- On top of a robot, a red light ring sits on a round pedestal. Behind it a flat neck leads to a display. This part carries the red band on across that neck.
- Datum: the pedestal's axis; x forward; z = 0 on the neck's flat top.
- Pedestal: 140 mm across, up to z = 12.
- Light ring: 146 mm across, from z = 12 to 24, fitted afterwards.
- Neck: 122 mm wide, flat from the pedestal back to x = −95.
- Display: the top edge of its back is at x = −91.
- No load but cleaning. Indoors.
- One per robot, 50 a year.

It has to look like part of the light ring, so it is cut from tinted acrylic sheet. A flat outline of constant thickness needs only a laser, which also leaves the edges clear for light.

The sheet is 15 mm thick. Lying on the neck, it reaches 3 mm above the ring's underside, so light from the ring can enter its edge.

The front is hollowed to a diameter of 146.4 mm, 0.2 mm clear of the ring all round, so the ring can still be lowered in after the tongue has been glued down. The rear edge is straight at x = −90, 1 mm short of the display's back. That leaves 16.8 mm of material in the middle. It is as wide as the neck, 122 mm, so the sides run flush. The two horns are cut off square at x = −44, where they are still 2.5 mm wide.

The part in CadQuery (millimetres):

```python
"""Beacon tongue."""

import cadquery as cq

NECK_HALF = 61

result = (
    cq.Workplane("XY")
    .moveTo(-90, -NECK_HALF)
    .lineTo(-44, -NECK_HALF)
    .lineTo(-44, NECK_HALF)
    .lineTo(-90, NECK_HALF)
    .close()
    .extrude(15)
    .cut(cq.Workplane("XY").circle(146.4 / 2).extrude(15))
)
```
